We need the body of a hand-held puzzle cube: two identical halves that meet at mid-height, 20,000 a year.

Measure from the cube's middle. Each of the six faces takes a module:
- plate 39.8 mm square, corner radius 2.9 mm, 1.2 mm thick, outer face at 23.5 mm
- round board behind it, 39 mm across and 0.8 mm thick
- apart from the screws and pegs below, everything deeper lies within 18.2 mm of the face's axis
- four 1.4 x 5 mm tapping screws on a 34 mm square, heads on the plate's outer face
- two 1.6 mm pegs, 4.5 mm long, at (-11.8, 18.2) and (11.8, -18.2), seen from outside, with y up on the side faces; the top and bottom modules sit a quarter turn apart on their halves, so the end face of a half must take a module either way

A 1 mm circuit board lies in the seam plane. Its four diagonal ears are 3.4 mm wide and end on a 41.2 mm square. A battery cradle stands on posts on a 34 mm square, ending 18.3 mm below the middle. Its four corner lugs, 4.5 to 8.7 mm below the middle, reach 19.5 mm to each side and bear on the body when the cube falls.

Turning caps sweep the space beyond 27.5 mm. The 129 g cube may fall 0.75 m, which is 0.95 J. Indoor use; the body shows between the caps.

White ABS takes knocks and forms threads well, and 20,000 a year justifies a mould with four slides for the side openings.

The two halves form a 47 mm cage with a 40 mm pocket in each face, so a module has 0.1 mm of room all round. Behind the pocket a 2.8 mm floor carries the plate, with a round seat for the board and a 37.4 mm window. Pads 1.2 mm thick behind the screws lengthen the threads to 3.8 mm and cover the points. The peg holes are 1.9 mm: they only lead the module in, because the pocket centres it.

Two pegs and two holes lie on opposite diagonals of the seam, so a half turned over fits its twin. Each half has seats 0.5 mm deep for the board's ears, which are held between the closed halves. The side modules' screws reach into both halves and tie them, so the seam needs no screws of its own. The inside has 1 degree of draft toward the seam.

The scoop in the rim, for lifting a module out, has two depths. The plate is 1.2 mm thick, so in a scoop 1 mm deep throughout, a blade stops 0.2 mm above the plate's underside and cannot get under it. From 25.5 mm off the face's axis outward the scoop therefore goes down to 1.6 mm: a blade under 0.4 mm thick reaches 1.4 mm under the plate's corner. The screw's head ends 25.4 mm off the axis, so its seat stays whole.

The model, in CadQuery:

```python
"""Frame half."""

import math
import cadquery as cq

CORE, CORE_CHAMFER = 47, 2.2
GROOVE_PITCH, GROOVE = 11, 0.3  # three V grooves across each level rail
SEAM = 0.4  # chamfer on each side of the frame's seam
SCOOP_FLOOR, SCOOP_TOP, SCOOP_DEEP = 5, 8, 1  # across one corner of the rim, to lift the module out
SCOOP_FROM, SCOOP_UNDER = 25.5, 1.6  # from here outward, clear of the screw's head, it goes down below the plate
DRAFT = 1
PLAY = 0.2  # room across the round board, at the mouths of the module's peg holes and beyond the seam pegs' ends
SLIP = 0.1  # the seam's holes are that much wider than their pegs
POCKET, POCKET_R = 40, 3  # takes a module's plate; a round seat in its floor takes the round board
FACE_BOARD_D = 39
WINDOW_D, FLOOR_T = 37.4, 2.8
SCREW_SQUARE = 34
SCREW_PILOT = 1.15
BACKING, BACKING_T = 4.2, 1.2  # pads behind the screws: they lengthen the threads and cover the points
DOWEL_AT, DOWEL_D, DOWEL_L = 21.4, 1.2, 1.5  # pegs across the seam
GUIDE_AT = (-11.8, 18.2)
GUIDE_HOLE = 1.9  # takes up the scatter of the pegs' span; the pocket centres the module
BOARD_T = 0.8
PLATE_T = 1.2
MAIN_T = 1
MAIN_SEAT = 41.4
MAIN_SEAT_R = 1
FACE_Z = CORE / 2
MOUNT_Z = FACE_Z - PLATE_T
LEDGE_Z = MOUNT_Z - BOARD_T
ROOM = MOUNT_Z - FLOOR_T  # half the room inside the frame


def upright(angle):
    """A workplane through the frame's axis, facing -y and turned about z."""
    c, s = math.cos(math.radians(angle)), math.sin(math.radians(angle))
    return cq.Workplane(cq.Plane(origin=(0, 0, 0), xDir=(c, s, 0), normal=(s, -c, 0)))


def rounded_square(size, radius):
    return cq.Sketch().rect(size, size).vertices().fillet(radius)


def drafted_block(half, top, height):
    """A square block, 2 * half wide at its top, that widens downward."""
    foot = 2 * (half + height * math.tan(math.radians(DRAFT)))
    return cq.Workplane("XY", origin=(0, 0, top - height)).rect(foot, foot).extrude(height, taper=DRAFT)


def frame_room():
    """The room inside a frame half, with its draft toward the seam."""
    pads = (  # three pads in each corner
        cq.Workplane("XY", origin=(0, 0, ROOM))
        .rarray(2 * ROOM, 2 * ROOM, 2, 2)
        .rect(2 * BACKING, 2 * BACKING)
        .extrude(-BACKING, taper=DRAFT)
    )
    inner = drafted_block(ROOM - BACKING_T, ROOM - BACKING_T, BACKING)
    return drafted_block(ROOM, ROOM, ROOM).cut(pads).union(inner)


def groove_section(along, inset):
    edge, bevel = FACE_Z - inset, FACE_Z - CORE_CHAMFER - inset * math.tan(math.pi / 8)
    points = [(ROOM, edge), (bevel, edge), (edge, bevel), (edge, ROOM), (CORE, ROOM), (CORE, CORE), (ROOM, CORE)]
    return cq.Wire.makePolygon([cq.Vector(along, y, z) for y, z in points], close=True)


frame = (
    cq.Workplane("XY")
    .box(CORE, CORE, FACE_Z, centered=(True, True, False))
    .edges("|Z or >Z")
    .chamfer(CORE_CHAMFER)
    .edges("<Z")
    .chamfer(SEAM)
    .cut(frame_room())
)

gx, gy = GUIDE_AT
guides = [(gx, gy), (-gy, gx), (-gx, -gy), (gy, -gx)]
seats = [(cq.Workplane("XY"), guides)]
seats += [(upright(angle), guides[:1]) for angle in (0, 90, 180, 270)]
for plane, guide_points in seats:
    mount = plane.workplane(offset=MOUNT_Z)
    ledge = plane.workplane(offset=LEDGE_Z)
    frame = (
        frame.copyWorkplane(mount)
        .placeSketch(rounded_square(POCKET, POCKET_R))
        .cutBlind(PLATE_T, taper=-DRAFT)
        .copyWorkplane(ledge)
        .circle((FACE_BOARD_D + PLAY) / 2)
        .cutBlind(BOARD_T, taper=-DRAFT)
        .copyWorkplane(mount)
        .circle(WINDOW_D / 2)
        .cutBlind(-FLOOR_T)
        .copyWorkplane(mount)
        .rarray(SCREW_SQUARE, SCREW_SQUARE, 2, 2)
        .hole(SCREW_PILOT, FLOOR_T + BACKING_T)
        .copyWorkplane(mount)
        .pushPoints(guide_points)
        .cskHole(GUIDE_HOLE, GUIDE_HOLE + 2 * PLAY, 82, FLOOR_T)
    )

# a V that follows the top, the chamfer and the side of a rail
groove = cq.Workplane(
    obj=cq.Solid.makeLoft(
        [groove_section(along, inset) for along, inset in ((-GROOVE, 0), (0, GROOVE), (GROOVE, 0))],
        True,
    )
)
for angle in (0, 90, 180, 270):
    for x in (-GROOVE_PITCH, 0, GROOVE_PITCH):
        frame = frame.cut(groove.translate((x, 0, 0)).rotate((0, 0, 0), (0, 0, 1), angle))

corner = upright(-45)
frame = (
    frame.copyWorkplane(corner)  # the scoop
    .polyline(
        [
            (-SCOOP_FLOOR / 2, FACE_Z - SCOOP_DEEP),
            (SCOOP_FLOOR / 2, FACE_Z - SCOOP_DEEP),
            (SCOOP_TOP / 2, FACE_Z),
            (-SCOOP_TOP / 2, FACE_Z),
        ]
    )
    .close()
    .cutBlind(CORE)
    .copyWorkplane(corner.workplane(offset=SCOOP_FROM))  # its deeper part, which lets a blade under the plate's corner
    .moveTo(0, FACE_Z - (SCOOP_DEEP + SCOOP_UNDER) / 2)
    .rect(SCOOP_FLOOR, SCOOP_UNDER - SCOOP_DEEP)
    .cutBlind(CORE)
)

seam = cq.Workplane("XY")
frame = (
    frame.copyWorkplane(seam)  # seats for the main board's ears
    .placeSketch(rounded_square(MAIN_SEAT, MAIN_SEAT_R))
    .cutBlind(MAIN_T / 2)
    .copyWorkplane(seam)
    .pushPoints([(DOWEL_AT, DOWEL_AT), (-DOWEL_AT, -DOWEL_AT)])
    .circle(DOWEL_D / 2)
    .extrude(-DOWEL_L)
    .edges("<Z")
    .chamfer(0.3)
    .copyWorkplane(seam)
    .pushPoints([(DOWEL_AT, -DOWEL_AT), (-DOWEL_AT, DOWEL_AT)])
    .circle((DOWEL_D + SLIP) / 2)
    .cutBlind(DOWEL_L + 2 * PLAY)
)

result = frame
```
